- The face on which a handling robot carries its tools, rated for 80 kg.
- Outward side: the holes and recess of ISO 9409-1-100-6-M8, that is six M8 threads on a 100 mm circle, a 63 mm H7 recess, and an 8 mm dowel hole on the same circle, 30° from a thread.
- Inward side: the output of a reducer, 98 mm across, with six M8 threads on an 80 mm circle. An 8 mm dowel stands 11 mm proud, 24 mm from the axis and 15° clockwise from the nearest thread, seen from the tool.
- The reducer's case, 112 mm across, doesn't turn. It ends 6 mm behind the output's face.
- A 6 mm gauge blade finds the axis's zero: it enters a notch in the wrist's housing and one in the flange's rim. At zero both lie 90° clockwise from the reducer's dowel, seen from the tool.
- Torque up to 412 N m. Tools are changed often, by hand.
- The tool face should stand no more than 30 mm from the output's face.
- 120 a year, for dusty halls.

Frequent tool changes wear threads and the dowel hole, so the flange is C45 steel, turned from a slug and blackened. It is 120 mm across and puts the tool face 24 mm from the reducer.

A 98 mm recess, 3 mm deep, slips over the output and centres the flange, and still clears the standing case by 3 mm. The dowel enters a slot 1 mm longer than wide that points at the axis, so it sets only the angle.

Two hole patterns share the face. I put one tool thread in line with the reducer's dowel. The reducer's screws then fall midway between threads and dowel hole. At 30° a 14 mm counterbore would break into the dowel hole, as 7 + 4 mm exceeds the 10 mm between them.

The six screws, at 25 kN each, hold 6 × 25 × 0.15 × 40 mm = 900 N m by friction, twice the peak.

CAD program (build123d, mm):

```python
"""Tool flange."""

import math
from collections import namedtuple
from functools import cache
from build123d import *

Y = Vector(0, 1, 0)
Z = Vector(0, 0, 1)
SUBTRACT = Mode.SUBTRACT


def frame(origin, z, x):
    return Location(Plane(origin=origin, x_dir=x, z_dir=z))


def polar(radius, angle):
    return radius * math.cos(math.radians(angle)), radius * math.sin(math.radians(angle))


class Bolts(namedtuple("Bolts", "n pcd m start", defaults=(0,))):
    """A bolt circle: count, diameter, thread, and the angle of the first hole."""

    @property
    def points(self):
        return [polar(self.pcd / 2, self.start + 360 * k / self.n) for k in range(self.n)]


PITCH = {3: 0.5, 4: 0.7, 5: 0.8, 6: 1, 8: 1.25, 10: 1.5, 12: 1.75, 16: 2}
CLEARANCE = {3: 3.4, 4: 4.5, 5: 5.5, 6: 6.6, 8: 9, 10: 11, 12: 13.5, 16: 17.5}  # ISO 273 medium
COUNTERBORE = {4: 8, 5: 10, 6: 11, 8: 14, 10: 18, 12: 20, 16: 28}
TAP_DRILL = {3: 2.5, 4: 3.3, 5: 4.2, 6: 5, 8: 6.8, 10: 8.5, 12: 10.2, 16: 14}
DRILL_POINT = 140
LEAD_IN = 0.5
PIN_D = 8
PIN_ROOM = 12
PIN_SLOT = 1  # a dowel beside a pilot or a first dowel enters a slot that points at it, so much longer than wide
ZERO_NOTCH, AXIS_NOTCH_LENGTH = 6, 30  # a gauge blade enters two notches when their axis stands at zero
Notch = namedtuple("Notch", "place depth", defaults=(ZERO_NOTCH / 2,))
Turned = namedtuple("Turned", "start outside inside grooves", defaults=((), ()))
WRIST = 250
Reducer = namedtuple("Reducer", "d pilot behind flange body output face case_bolts output_bolts pin")  # pin: the dowel's place on +x
TURN_REDUCER = Reducer(140, 112, 20, 14, 30, 98, 36, Bolts(12, 126, 6, 15), Bolts(6, 80, 8, 15), 24)  # size 20
TURN_SEAT = 190
TOOL_D, TOOL_RECESS, TOOL_BOLTS, TOOL_PIN = 120, 63, Bolts(6, 100, 8), polar(50, 30)  # holes and recess of ISO 9409-1-100-6-M8
TOOL_LENGTH = WRIST - TURN_SEAT - TURN_REDUCER.face
TOOL_FLANGE = Turned(-3, [(TOOL_D, TOOL_LENGTH)], [(TURN_REDUCER.output, 0), (30, TOOL_LENGTH - 6), (TOOL_RECESS, TOOL_LENGTH)])


def outline(*corners):
    """A polygon in XY; a corner (x, y, r) is rounded."""
    points = [c[:2] for c in corners]
    if sum(a[0] * b[1] - a[1] * b[0] for a, b in zip(points, points[1:] + points[:1])) < 0:
        points.reverse()
    with BuildSketch() as sketch:
        Polygon(*points, align=None)
        for x, y, r in (c for c in corners if len(c) > 2):
            fillet(sketch.vertices().sort_by_distance((x, y, 0))[0], r)
    return sketch.sketch


def oblong(x0, x1, y0, y1, r=0):
    return outline(*[(x, y, r) if r else (x, y) for x, y in ((x0, y0), (x1, y0), (x1, y1), (x0, y1))])


def spun(*corners):
    """A solid of revolution about z from its half section (r, z)."""
    with BuildPart() as solid:
        revolve(Plane.XZ * outline(*corners), Axis.Z)
    return solid.part


def contour(start, steps, sense):
    """(r, z) along the outside (sense 1) or the inside (-1) of a turned piece, with a lead-in on each standing edge."""
    points, z, last = [], start, None
    for d, end, *taper in steps:
        r = (taper[0] if taper else d) / 2
        rise = LEAD_IN * 4 if last is None else sense * (r - last)
        lead = min(LEAD_IN, 0.6 * abs(rise)) if abs(rise) > 0.1 else 0
        if rise > 0.1:
            points += [(r - sense * lead, z), (r, z + lead)]
        elif rise < -0.1:
            points[-1:] = [(last, z - lead), (last - sense * lead, z), (r, z)]
        elif rise > 0:
            points.append((r, z + LEAD_IN))
        elif rise:
            points[-1:] = [(last, z - LEAD_IN), (r, z)]
        points.append((d / 2, end))
        z, last = end, d / 2
    return points[:-1] + [(last, z - LEAD_IN), (last - sense * LEAD_IN, z)]


def diameter_at(steps, z):
    return next(step[0] for step in steps if step[1] > z)


def is_inside(piece, groove):
    return groove[0] < diameter_at(piece.outside, groove[1]) - 4


def turned(piece):
    """The half section of a turned piece, ready to revolve about z."""
    outside = contour(piece.start, piece.outside, 1)
    inside = contour(piece.start, piece.inside, -1) if piece.inside else [(0, piece.start), (0, outside[-1][1])]
    with BuildSketch() as section:
        add(outline(*outside, *inside[::-1]))
        for groove in piece.grooves:
            d, z, width = groove
            add(oblong(d / 2, d / 2 + (-2 if is_inside(piece, groove) else 2), z, z + width), mode=SUBTRACT)
    return Plane.XZ * section.sketch


def cut(cutter, place=Location(), points=((0, 0),)):
    """Takes the cutter away at each point of a face whose z looks out of the piece."""
    with Locations(*[place * Pos(*p) for p in points]):
        add(cutter, mode=SUBTRACT)


def drilled_depth(m, depth):
    return depth + 3 * PITCH[m]


@cache
def tapped(m, depth):
    """A blind thread, with the tap drill's run-out and point."""
    r, floor = TAP_DRILL[m] / 2, drilled_depth(m, depth)
    return spun((0, 0), (m / 2, 0), (m / 2, -depth), (r, -depth), (r, -floor), (0, -floor - r / math.tan(math.radians(DRILL_POINT / 2))))


@cache
def hole(d, depth, above=0):
    return spun((0, above), (d / 2, above), (d / 2, -depth), (0, -depth))


def pointing(face, pin, at=(0, 0)):
    """The place of a dowel on a face, with x toward the axis or toward another dowel."""
    return face * frame(pin, Z, Vector(at) - Vector(pin))


@cache
def pin_slot(d, depth):
    """Fits a dowel across y, and leaves it room along x."""
    with BuildPart() as slot:
        with BuildSketch():
            SlotOverall(d + PIN_SLOT, d)
        extrude(amount=-depth)
    return slot.part


@cache
def sunk(m, seat, depth):
    """A counterbored clearance hole."""
    big, small = COUNTERBORE[m] / 2, CLEARANCE[m] / 2
    return spun((0, 0), (big, 0), (big, -seat), (small, -seat), (small, -depth), (0, -depth))


def zero_notch(notch):
    with BuildSketch(mode=Mode.PRIVATE) as slot:
        SlotOverall(AXIS_NOTCH_LENGTH, ZERO_NOTCH)
    extrude(notch.place * slot.sketch, -notch.depth, mode=SUBTRACT)


FLIP = Rot(180, 0, 0)
TOOL_SEAT = 9
TOOL_SLOT = pointing(FLIP, (TURN_REDUCER.pin, 0))
TOOL_NOTCH = Notch(frame((0, -TOOL_D / 2 - 11, TOOL_LENGTH), Z, Y), 12)

top = Pos(0, 0, TOOL_LENGTH)
with BuildPart() as flange:
    revolve(turned(TOOL_FLANGE), Axis.Z)
    cut(sunk(8, TOOL_SEAT, TOOL_LENGTH), top, TURN_REDUCER.output_bolts.points)
    cut(tapped(TOOL_BOLTS.m, 15), top, TOOL_BOLTS.points)
    cut(hole(8, 10), top, [TOOL_PIN])
    cut(pin_slot(PIN_D, PIN_ROOM), TOOL_SLOT)
    zero_notch(TOOL_NOTCH)

result = flange.part
```
